When a folding drone arm is opened, this shoe swings up and holds the two butting flanges together against 171 N m, which pulls them apart with about 3.5 kN at the shoe. In a section across the arm, from its axis with z up, the shoe turns on a 5 mm pin at (-41.5, 2) through a lug 6 mm thick and is pushed by a link with 3.6 kN, on a line 16 mm from that pin, through a 10 mm cross-pin at (-47, 17.5), where a lever 17 mm wide also comes to rest; the flanges reach 33 mm radius, carry wedges from 205 to 271 degrees and are 18 mm thick together at 28 mm radius, each flank leaning 10 degrees; behind them the arm's sleeves reach 24.5 mm radius. It works in pesticide mist and dust, and 40,000 are needed a year.

The first question is whether the link can hold the wedges. Without any friction, 3.5 kN on two 10 degree flanks pushes the shoe out with 2 x 3.5 x tan 10 = 1.2 kN. That acts about 36 mm from the pivot and the link 16 mm, so the link needs 2.7 kN of its 3.6.

At this volume a 6061-T6 forging suits the curved, highly loaded shape. The sides are faced to 31 mm, the pin holes reamed and the groove milled. Each flank sits 0.02 mm inside the wedges' nominal size, so both flanks touch. The groove's bottom stays at 34.1 mm radius or more, 1.1 mm clear of the flanges' 33. If tolerance or wear takes 0.1 mm off each flank, the shoe moves in by 0.1 / tan 10 = 0.57 mm. With a bottom at 33.1 mm, only 0.1 mm clear, it would land on the flanges' rims and leave the wedges loose. Here 0.5 mm is left over the rims, and 0.2 mm between the shoe's inner edges, at 25.3 mm radius or more, and the sleeves' 24.5, so that only the flanks bear. The groove leaves 7.4 mm of metal behind its middle and 5.6 mm behind its corners, where it is deepest.

A 6.8 mm slot takes the lug. Above it an 18 mm gap lets the lever in and leaves two ears of 6.5 mm for the cross-pin. Tumbling and anodising finish it.

The model, in OpenSCAD:

```openscad
// Arm clamp. A shoe on the lower lug; its V-groove draws the two wedges together.

$fn = 96;

DIE_DRAFT = 2;

INNER_FLANGE = 12;
OUTER_FLANGE = 6;
FORGE_STOCK = 1;
CLAMP_PIN = [-41.5, 2];
TRUNNION_AT = [-47, 17.5];
PIN_D = 5;
LUG_GAP = 6.8;
TRUNNION_D = 10;
WEDGE_ARC = [205, 271];
WEDGE_ANGLE = 10;
WEDGE_GAUGE = 28;
WEDGE_PRELOAD = 0.02;
WEDGE_MID = (WEDGE_ARC[0] + WEDGE_ARC[1]) / 2;
WEDGE_HALF = (INNER_FLANGE + OUTER_FLANGE) / 2;
CLAMP_W = 31;
CLAMP_RADII = [25.3, 41.5];
GROOVE_D = 72;
GROOVE_CUT = 13;  // the groove's bottom clears the flanges' rims by 1.1, so that only the flanks bear
EAR_GAP = 18;
EAR_FLOOR = 9.5;
LUG_FLOOR = -6;
CLAMP_HEAD = [[-30, -17], [-27.5, -30.5], [-47.5, -10], [-56.5, 21.5], [-42.5, 27], [-35, 5]];

function polar(r, angle, centre = [0, 0]) = centre + r * [cos(angle), sin(angle)];

function arc(r, a, b, centre, steps = 24) =
    [for (i = [0 : steps]) polar(r, a + (b - a) * i / steps, centre)];

// The inner points of an arc, without its ends.
function arc_between(r, a, b, steps = 64) =
    [for (i = [1 : steps - 1]) polar(r, a + (b - a) * i / steps)];

function unit(v) = v / norm(v);

// Centre of the fillet r in the corner p between its neighbours a and b.
function fillet_centre(a, p, b, r) =
    let (u = unit(a - p), v = unit(b - p)) p + r * (u + v) / abs(cross(u, v));

// Ring sector with corners r, its whole outline drawn in by inset.
function sector(r0, r1, a0, a1, r, inset = 0) =
    let (
        inner = asin(r / (r0 + r)),
        outer = asin(r / (r1 - r)),
        c = r - inset
    )
    concat(
        arc_between(r1 - inset, a0 + outer, a1 - outer),
        arc(c, a1 - outer, a1 + 90, polar(r1 - r, a1 - outer)),
        arc(c, a1 + 90, a1 - inner + 180, polar(r0 + r, a1 - inner)),
        arc_between(r0 + inset, a1 - inner, a0 + inner),
        arc(c, a0 + inner + 180, a0 + 270, polar(r0 + r, a0 + inner)),
        arc(c, a0 + 270, a0 + outer + 360, polar(r1 - r, a0 + outer))
    );

// Sketch in y and z, growing along +x.
module across(x = 0) {
    translate([x, 0, 0]) rotate([90, 0, 90]) children();
}

// Both halves of the shoe's arc narrow from the parting plane.
module drafted_sector(h, r) {
    inset = h * tan(DIE_DRAFT);
    middle = sector(CLAMP_RADII[0], CLAMP_RADII[1], WEDGE_ARC[0], WEDGE_ARC[1], r);
    end = sector(CLAMP_RADII[0], CLAMP_RADII[1], WEDGE_ARC[0], WEDGE_ARC[1], r, inset);
    n = len(middle);
    polyhedron(
        points = concat(
            [for (p = end) [p[0], p[1], -h]],
            [for (p = middle) [p[0], p[1], 0]],
            [for (p = end) [p[0], p[1], h]]
        ),
        faces = concat(
            [[for (i = [0 : n - 1]) i]],
            [[for (i = [n - 1 : -1 : 0]) 2 * n + i]],
            [for (k = [0, n], i = [0 : n - 1])
                let (j = (i + 1) % n) [k + i, k + n + i, k + n + j, k + j]]
        ),
        convexity = 4
    );
}

module drafted_head(h, r) {
    n = len(CLAMP_HEAD);
    hull()
        for (i = [0 : n - 1])
            translate(fillet_centre(CLAMP_HEAD[(i + n - 1) % n], CLAMP_HEAD[i], CLAMP_HEAD[(i + 1) % n], r))
                for (way = [0, 1])
                    mirror([0, 0, way])
                        cylinder(h = h, r1 = r, r2 = r - h * tan(DIE_DRAFT));
}

module arm_clamp_forging() {
    across() {
        drafted_sector(CLAMP_W / 2 + FORGE_STOCK, 2);
        drafted_head(CLAMP_W / 2 + FORGE_STOCK, 3);
    }
}

// The two flanks of the clamp's seat.
module groove() {
    rotate([WEDGE_MID, 0, 0])
        for (way = [0, 1])
            mirror([way, 0, 0])
                translate([WEDGE_HALF - WEDGE_PRELOAD + WEDGE_GAUGE * tan(WEDGE_ANGLE), 0, 0])
                    rotate([0, 0, WEDGE_ANGLE])
                        rotate([0, -90, 0])
                            cylinder(h = GROOVE_CUT, d = GROOVE_D, $fn = 288);
}

module slot(width, floor_z) {
    translate([-width / 2, -70, floor_z]) cube([width, 140, 40]);
}

module cross_hole(d, at) {
    across() translate(at) cylinder(h = 2 * CLAMP_W, d = d, center = true);
}

difference() {
    intersection() {
        arm_clamp_forging();
        cube([CLAMP_W, 140, 140], center = true);
    }
    groove();
    slot(LUG_GAP, LUG_FLOOR);
    slot(EAR_GAP, EAR_FLOOR);
    cross_hole(PIN_D, CLAMP_PIN);
    cross_hole(TRUNNION_D, TRUNNION_AT);
}
```
